Wanted: the cover of a palm-size quadcopter. Millimetres from its centre at floor level, x to the nose, y left.
- Lower half: seam at z 14.8, X outline with waist 15.1 at nose and tail (radius 30), 13.6 at the flanks (radius 23.4). A tongue 0.5 inside that outline rises 0.4 over the seam, except at nose, tail and mid-flank. A round-topped blank 6.7 wide, its face at x 17.5, rises to 19.4 and shuts the nose. Outside each motor a springy strap stands 6.0 from its axis, with a window 3.8 wide up to 16.0.
- Motors: 6.0 diameter at (±20, ±20), tops at 20.2. Above turns a propeller stem 3.2 thick, its wider head from 27.5. The blades sweep 18.9 from the axis, above that height.
- Bumpers: plugs 4.0 x 2.1 enter from outside at 20.2; barbs hook 0.9 past the axis. Outside the cap the bumper, from 20.8 up, starts 4.5 wide and spreads 25 degrees to each side.
- Board top at 14.2. Screws of 1.2 rise to 18.2 at (±14.3, ±14.3).
- Pins rise to 18.6 at (10.5, 12.9) and 15.4 at (-10.5, -12.9); no closing backward.
- Jack 4.2 x 3.5 on the board at the tail, with a key 2.6 x 0.5 along its top; switch knob at -y, sweeping 2.8 along x, up to 15.4.
- 30 N thumb. 200,000 a year, two mould slides at most.

A thumb pushes on the crown with 30 N, so the cover is a dome in ABS with a 1 mm wall. The rim and four bosses pass the load down. Their 0.95 mm pilots, 5.5 mm deep, let the screws reach 4 mm in and leave room beyond the tips.

Each motor gets a stepped cap. The top collar ends at 26.6 mm, 0.9 under the propeller's head, and its 3.7 mm bore clears the stem. Ribs stop 0.2 mm above the can, and two of them give the bumper's barbs an edge to hook. A lip 3.4 mm wide on each pod catches in the strap's window with 0.4 mm of overlap.

A rib ends 0.2 mm over the short pin; turned round, it hits the tall one.

It is injection moulded. The core forms the cap windows and plug sockets on faces leaning 3 degrees, which keeps the two slides for the brows and the stepped round nose.

The part in build123d (millimetres):

```python
"""Top shell."""

from functools import cache
from math import cos, radians, sin, sqrt, tan
from build123d import *

PITCH = 40                                  # motor to motor
ARM = PITCH / sqrt(2)                       # centre to motor
ARM_ANGLES = (-45, 45, 135, 225)
SEAM = 14.8
WALL = 1.0
DRAFT, SHUT_OFF = 1, 3                      # on the pieces, and where one mould half slides onto the other
BODY_REACH = 26                             # the arms end inside the pods
END_WAIST, END_R = 15.1, 30                 # hollow nose and tail, in plan
SIDE_WAIST, SIDE_R = 13.6, 23.4             # hollow flanks, in plan
LAP_AT = 0.4
LAP_HIGH = 0.4
LAP_REACH = 22.5
CROWN, CROWN_RX, CROWN_RY = 26.3, 33, 66
FACET_Y, FACET_Z, FACET_SLOPE = 7, 26.0, 25     # the band between the crown and each flank
END_LEAN, END_BOW = 3, 80                   # wall: angle at the seam, radius upward
SIDE_LEAN, SIDE_BOW = 5, 30
SHOULDER_R = 2.2
POD_R, POD_TOP = 5.1, 20.2
TIER_R, TIER_TOP = 4.0, 24.0
COLLAR_R, COLLAR_TOP, COLLAR_BORE = 2.8, 26.6, 1.85
CAP_EDGE = 0.35
WINDOW_ANGLES, WINDOW_W, WINDOW_TOP = (72, 144, 216, 288), 1.7, 22.3
STOP_R, STOP_Z = 2.3, POD_TOP + 0.2         # ribs that keep the motor in, with end play
CHEEK_T, CHEEK_LONG, CHEEK_EDGE = 1.2, 1.8, 0.45
SKIRT_R, SKIRT_KNEE, SKIRT_ARC = 5.9, 17.2, 66
LIP_R, LIP_W, LIP_H = 6.4, 3.4, 1.0
BROW_X, BROW_W, BROW_H = 16.2, 10, 1.2
BROWS = ((0, 21.0), (180, 19.4))            # nose and tail: direction, underside
NOSE_Z = 16.0
NOSE_STEPS = ((5.5, 16.1), (4.8, 16.9), (4.1, 17.7))        # radius, front face
BLANK_R = 3.4
NOTCH_W, NOTCH_TOP = 4.4, 16.3
PORT_W, PORT_TOP, PORT_KEY_W, PORT_KEY_H = 4.6, 18.0, 3.0, 0.5      # stepped window for the charging socket, in the tail
CUP_BORE = 3.1
PIN_AT = (10.5, 12.9)
PIN_D = 1.5
PIN_TOP = 15.4
SCREW_AT = 14.3
PILOT_D = 0.95
PILOT_DEEP = 5.5
BOSS_D = 2.9
GUARD_Z = 20.8
GUARD_SPREAD = 25
GUARD_ROOT_W = 4.5
PLUG_W = 4.0
PLUG_H = 2.1
ROOF_X, MOUTH = 2.0, 0.2                    # the roof's inner end, the chamfer of the socket's mouth
CATCH_X = -0.9
BOARD_Z = 13.4
BOARD_T = 0.8
BOARD_TOP = BOARD_Z + BOARD_T
SWITCH_L = 6.7
UP = (Align.CENTER, Align.CENTER, Align.MIN)


def lean(height, angle=DRAFT):
    return height * tan(radians(angle))


def on_arm(angle, out, across, z):
    """A point given along and across the arm at that angle."""
    c, s = cos(radians(angle)), sin(radians(angle))
    return out * c - across * s, out * s + across * c, z


PODS = [Location(on_arm(a, ARM, 0, 0), a) for a in ARM_ANGLES]      # each with +X pointing outward
SCREWS = [(sx * SCREW_AT, sy * SCREW_AT) for sx, sy in ((1, -1), (1, 1), (-1, 1), (-1, -1))]
PINS = [(side * PIN_AT[0], side * PIN_AT[1]) for side in (1, -1)]
SIDES = ((0, END_WAIST, END_R, END_LEAN, END_BOW), (90, SIDE_WAIST, SIDE_R, SIDE_LEAN, SIDE_BOW),
         (180, END_WAIST, END_R, END_LEAN, END_BOW), (270, SIDE_WAIST, SIDE_R, SIDE_LEAN, SIDE_BOW))


def turned(*outline, arc=360):
    """A solid of revolution about Z from (radius, z) corners; a part turn is centred on +X."""
    with BuildPart() as p:
        with BuildSketch(Plane.XZ.rotated((0, 0, -arc / 2 if arc < 360 else 0))):
            Polygon(*outline, align=None)
        revolve(axis=Axis.Z, revolution_arc=arc)
    return p.part


def block(x0, x1, width, z0, z1, draft=0):
    """A bar along X, centred on y = 0, of these sizes at z0 and drafted toward z1."""
    with BuildPart() as p:
        with BuildSketch(Plane.XY.offset(z0)):
            with Locations(((x0 + x1) / 2, 0)):
                Rectangle(abs(x1 - x0), width)
        extrude(amount=abs(z1 - z0), dir=(0, 0, 1 if z1 > z0 else -1), taper=draft)
    return p.part


def arch(x0, x1, width, z0, top, corner, draft=DRAFT):
    """A gate along X that is open downward, with round upper corners."""
    with BuildPart() as p:
        with BuildSketch(Plane.YZ.offset(x0)) as s:
            half = width / 2
            foot = half + lean(top - z0, draft)
            Polygon((-foot, z0), (foot, z0), (half, top), (-half, top), align=None)
            fillet(s.vertices().group_by(Axis.Y)[-1], corner)
        extrude(amount=x1 - x0)
    return p.part


def vent(x0, x1, width, z0, top, corner):
    """An arch through a wall; its sides and ends lean enough for the mould halves to shut on them."""
    return arch(x0, x1, width, z0, top, corner, SHUT_OFF) & block(x0, x1, PITCH, z0, top + 0.5, SHUT_OFF)


def plan(inset, reach):
    """The X of the body at the seam, so far inside the skin."""
    with BuildSketch() as s:
        Circle(reach)
        for angle, waist, radius, _, _ in SIDES:
            with Locations(Location(on_arm(angle, waist + radius, 0, 0), angle)):
                Circle(radius + inset, mode=Mode.SUBTRACT)
    return s.sketch


def shared_edges(part, chosen):
    """The edges between the chosen faces and the hollow sides."""
    sides = [f for f in part.faces() if f not in chosen and f.geom_type not in (GeomType.PLANE, GeomType.CYLINDER)]
    return [e for f in chosen for e in f.edges() if any(e in s.edges() for s in sides)]


def nose(radius, front):
    """One step of the round boss on the nose."""
    with BuildPart() as p:
        with BuildSketch(Plane.YZ.offset(END_WAIST - 2)):
            with Locations((0, (SEAM + NOSE_Z) / 2)):
                SlotCenterToCenter(NOSE_Z - SEAM, 2 * radius, rotation=90)
        extrude(amount=front - END_WAIST + 2)
    return p.part


def lap(play, inner, z0, z1):
    """The step of the seam, in to that inset; it is broken at the nose, the port and the flanks' middles."""
    with BuildPart() as p:
        with BuildSketch(Plane.XY.offset(z0)):
            add(plan(LAP_AT + play, LAP_REACH - 2 * play))
            add(plan(inner, BODY_REACH), mode=Mode.SUBTRACT)
            Rectangle(PITCH, BROW_W + 2 + 4 * play, mode=Mode.SUBTRACT)
            Rectangle(SWITCH_L + 2 + 4 * play, PITCH, mode=Mode.SUBTRACT)
        extrude(amount=z1 - z0)
    return p.part


def sector(arc, z0, z1):
    """A wedge about +X with drafted sides, which narrows toward z1."""
    with BuildPart() as p:
        with BuildSketch(Plane.XY.offset(z0)):
            Polygon((0, 0), on_arm(-arc / 2, 10, 0, 0)[:2], on_arm(arc / 2, 10, 0, 0)[:2], align=None)
        extrude(amount=z1 - z0, taper=DRAFT)
    return p.part


def hollow_side(side, inset):
    """What one hollow side takes away from the top shell: an arc in plan, whose wall bows inward as it rises."""
    angle, waist, radius, tilt, bow = side
    with BuildPart() as p:
        with BuildSketch(Plane.XZ):
            with Locations((0, SEAM - 4)):
                Rectangle(radius + 10, CROWN - SEAM + 6, align=Align.MIN)
            with Locations((radius + bow * cos(radians(tilt)), SEAM - bow * sin(radians(tilt)))):
                Circle(bow - inset, mode=Mode.SUBTRACT)
        revolve(axis=Axis.Z)
    return p.part.moved(Location(on_arm(angle, waist + radius, 0, 0), angle))


def canopy(inset, z0):
    """The domed X, so far inside the skin: an arched crown between nose and tail, sloping bands over the flanks, round shoulders."""
    with BuildPart() as flanks:
        with BuildSketch(Plane.YZ):
            ridge = FACET_Z + lean(FACET_Y, FACET_SLOPE) - inset / cos(radians(FACET_SLOPE))
            eave = ridge - lean(BODY_REACH, FACET_SLOPE)
            Polygon((-BODY_REACH, SEAM - 2), (BODY_REACH, SEAM - 2), (BODY_REACH, eave), (0, ridge), (-BODY_REACH, eave), align=None)
        extrude(amount=PITCH / 2 - 0.5, both=True)
        for side in SIDES[1::2]:
            add(hollow_side(side, inset), mode=Mode.SUBTRACT)
        fillet(shared_edges(flanks.part, [f for f in flanks.faces().filter_by(GeomType.PLANE) if f.normal_at().Z > 0.5]), SHOULDER_R - inset)
    with BuildPart() as p:
        with BuildSketch(Plane.XZ, mode=Mode.PRIVATE) as profile:
            with Locations((0, CROWN - CROWN_RX)):
                Circle(CROWN_RX - inset)
            with Locations((0, SEAM - 10)):
                Rectangle(2 * BODY_REACH, CROWN, align=(Align.CENTER, Align.MIN), mode=Mode.INTERSECT)
        spine = Axis((0, 0, CROWN - CROWN_RY), (1, 0, 0))
        revolve(Plane.XZ * profile.sketch_local.rotate(Axis((0, CROWN - CROWN_RY, 0), (1, 0, 0)), -30), axis=spine, revolution_arc=60)
        with Locations((0, 0, SEAM - 3)):
            Cylinder(BODY_REACH + 1, CROWN, align=UP, mode=Mode.INTERSECT)
        for side in SIDES[0::2]:
            add(hollow_side(side, inset), mode=Mode.SUBTRACT)
        fillet(shared_edges(p.part, [max(p.faces(), key=lambda f: f.center().Z)]), SHOULDER_R - inset)
        add(flanks.part, mode=Mode.INTERSECT)
        with Locations((0, 0, z0)):
            Cylinder(BODY_REACH - 0.5 - inset / 2, CROWN, align=UP, mode=Mode.INTERSECT)
    return p.part


def guard_line(out):
    """Half the guard's width at that distance from the motor axis."""
    return GUARD_ROOT_W / 2 + lean(out - sqrt(TIER_R ** 2 - GUARD_ROOT_W ** 2 / 4), GUARD_SPREAD)


@cache
def cap():
    """The outside of one motor cap: three collars, the cheeks beside the guard, the skirt and its latch lip."""
    with BuildPart() as p:
        with BuildSketch(Plane.XZ) as s:
            steps = [(POD_R - lean(POD_TOP - SEAM, 0.6), POD_TOP), (TIER_R - lean(TIER_TOP - POD_TOP), TIER_TOP),
                     (COLLAR_R - lean(COLLAR_TOP - TIER_TOP), COLLAR_TOP)]
            Polygon((0, SEAM), (POD_R, SEAM), steps[0], (TIER_R, POD_TOP), steps[1], (COLLAR_R, TIER_TOP), steps[2], (0, COLLAR_TOP), align=None)
            fillet([v for v in s.vertices() if any(abs(v.X - r) + abs(v.Y - z) < 1e-6 for r, z in steps)], CAP_EDGE)
        revolve(axis=Axis.Z)
        skirt = turned((1, SEAM), (SKIRT_R, SEAM), (SKIRT_R - lean(SKIRT_KNEE - SEAM), SKIRT_KNEE), (POD_R + 0.15, GUARD_Z), (1, GUARD_Z), arc=90)
        add((skirt & sector(SKIRT_ARC, SEAM, TIER_TOP)) - block(0, SKIRT_R, PLUG_W + 2 * MOUTH, POD_TOP, TIER_TOP))       # grooved for the heel of the plug
        cheek = block(-0.5, CHEEK_LONG + 0.1, CHEEK_T, SEAM, TIER_TOP - CAP_EDGE, 0.7)
        cheek = cheek.fillet(0.8, cheek.edges().group_by(Axis.Z)[-1].sort_by(Axis.X)[-1:])
        root = TIER_R - 1.2
        for side in (1, -1):
            outer = cheek.faces().sort_by(Axis.Y)[0 if side < 0 else -1].edges().filter_by(lambda e: e.center().Z > SEAM + 1 and e.center().X > 0)
            with Locations(Location((root, side * guard_line(root), 0), side * GUARD_SPREAD) * Pos(0, side * CHEEK_T / 2)):
                add(cheek.fillet(CHEEK_EDGE, outer))
        lip = turned((POD_R, SEAM), (LIP_R, SEAM), (LIP_R, SEAM + LIP_H), (POD_R, SEAM + LIP_H), arc=60)
        add(lip & block(0, LIP_R + 1, LIP_W, SEAM - 1, POD_TOP))
    return p.part


@cache
def cap_room():
    """The inside of one cap. The grooves of the windows break through the second collar, so the core forms them."""
    low, high = TIER_R - 0.1, CUP_BORE
    with BuildPart() as p:
        add(turned((0, SEAM - 1), (low + lean(1), SEAM - 1), (low - lean(POD_TOP - WALL - SEAM), POD_TOP - WALL), (high, POD_TOP - WALL),
                   (high - lean(TIER_TOP - POD_TOP), TIER_TOP - WALL), (COLLAR_BORE + lean(COLLAR_TOP - TIER_TOP + WALL, 0.6), TIER_TOP - WALL),
                   (COLLAR_BORE, COLLAR_TOP), (0, COLLAR_TOP)))
        roof = POD_TOP + PLUG_H
        sill = TIER_R + lean(roof - POD_TOP, SHUT_OFF)
        shut_off = turned((0, SEAM - 1), (sill + lean(POD_TOP - SEAM + 1, 0.5), SEAM - 1), (sill, POD_TOP), (sill - lean(TIER_TOP - POD_TOP, SHUT_OFF), TIER_TOP), (0, TIER_TOP))
        with Locations(*[Rot(0, 0, a) for a in WINDOW_ANGLES]):
            add(block(CUP_BORE - 0.5, POD_R, WINDOW_W + 0.2, SEAM - 1, WINDOW_TOP, DRAFT) & shut_off)
        add(block(-TIER_R, -STOP_R, WALL, TIER_TOP, STOP_Z, 0.5), mode=Mode.SUBTRACT)
        with Locations(*[Location((CATCH_X + WALL / 2, 0, 0), a) for a in (90, -90)]):      # the ribs that the barbs catch behind
            add(block(PLUG_W / 2, CUP_BORE + 0.1, WALL, TIER_TOP, STOP_Z, 0.5), mode=Mode.SUBTRACT)
        add(block(ROOF_X, TIER_R, PLUG_W + 2 * WALL, TIER_TOP, STOP_Z, 0.5), mode=Mode.SUBTRACT)
        with BuildPart(mode=Mode.PRIVATE) as socket:        # for the guard, with a flared mouth
            with BuildSketch(Plane.XY.offset(SEAM - 1)):
                side, jamb = PLUG_W / 2 + lean(roof - SEAM + 1, 0.5), sqrt(TIER_R ** 2 - (PLUG_W / 2 + MOUTH) ** 2)
                half = [(ROOF_X - 0.5, side), (jamb - 2 * MOUTH, side), (jamb, side + MOUTH), (POD_R, side + MOUTH)]
                Polygon(*[(x, -y) for x, y in half], *reversed(half), align=None)
            extrude(amount=roof - SEAM + 1, taper=0.5)
        add(socket.part & shut_off)
        skirt = turned((1, SEAM - 1), (SKIRT_R - WALL + lean(1), SEAM - 1), (SKIRT_R - WALL - lean(SKIRT_KNEE - SEAM), SKIRT_KNEE),
                       (TIER_R + 0.4, POD_TOP - WALL), (1, POD_TOP - WALL), arc=90)
        add(skirt & sector(SKIRT_ARC - 14, SEAM - 1, TIER_TOP))
    return p.part


@cache
def top_skin():
    with BuildPart() as p:
        add(canopy(0, SEAM))
        with Locations(*PODS):
            add(cap())
        for angle, z in BROWS:
            with BuildSketch(Plane.XZ.rotated((0, 0, angle))) as brow:
                with Locations((END_WAIST - 2, z)):
                    Rectangle(BROW_X - END_WAIST + 2, BROW_H, align=Align.MIN)
                fillet(brow.vertices().group_by(Axis.X)[-1].sort_by(Axis.Y)[-1], BROW_H - 0.3)
            extrude(amount=BROW_W / 2, both=True)
        for radius, front in NOSE_STEPS:
            step = nose(radius, front)
            add(step.fillet(0.3, step.faces().sort_by(Axis.X)[-1].edges()))
        split(bisect_by=Plane.XY.offset(SEAM), keep=Keep.TOP)
    return p.part


@cache
def top_room():
    with BuildPart() as p:
        add(canopy(WALL, SEAM - 1))
        with Locations(*PODS):
            add(cap_room())
        add(lap(0, WALL + 0.5, SEAM - 1, SEAM + LAP_HIGH + 0.1))
        add(arch(END_WAIST - 3, NOSE_STEPS[-1][1] + 0.2, 2 * BLANK_R + 0.1, SEAM - 1, NOSE_Z + BLANK_R + 0.1, BLANK_R))
        add(vent(SIDE_WAIST - 2, SIDE_WAIST + 0.5, NOTCH_W, SEAM - 1, NOTCH_TOP, 0.4), rotation=(0, 0, -90))
        for width, top in ((PORT_W, PORT_TOP), (PORT_KEY_W, PORT_TOP + PORT_KEY_H)):
            add(arch(END_WAIST - 2.5, END_WAIST + 0.5, width, SEAM - 1, top, 0.25), rotation=(0, 0, 180))
        with Locations(*SCREWS):
            add(turned((PILOT_D / 2 + 0.2, BOARD_TOP), (BOSS_D / 2, BOARD_TOP), (BOSS_D / 2 + lean(CROWN - BOARD_TOP, 0.5), CROWN), (0, CROWN),
                       (0, BOARD_TOP + PILOT_DEEP), (PILOT_D / 2, BOARD_TOP + PILOT_DEEP), (PILOT_D / 2, BOARD_TOP + 0.3)), mode=Mode.SUBTRACT)
        with Locations(Location((*PINS[1], 0), -90)):       # the key rib, over the short pin
            add(block(-PIN_D / 2 - 0.2, 3, WALL + 0.1, TIER_TOP, PIN_TOP + 0.2, 0.5), mode=Mode.SUBTRACT)
    return p.part


def boss_ends():
    """Stock for the screw bosses where they reach below the seam, down to the board."""
    with BuildPart() as p:
        with Locations(*[(x, y, BOARD_TOP) for x, y in SCREWS]):
            Cylinder(BOSS_D / 2 + 0.2, SEAM - BOARD_TOP + 0.1, align=UP)
    return p.part


@cache
def make_top_shell():
    with BuildPart() as p:
        add(top_skin())
        add(boss_ends())
        add(top_room(), mode=Mode.SUBTRACT)
    return p.part


result = make_top_shell()
```
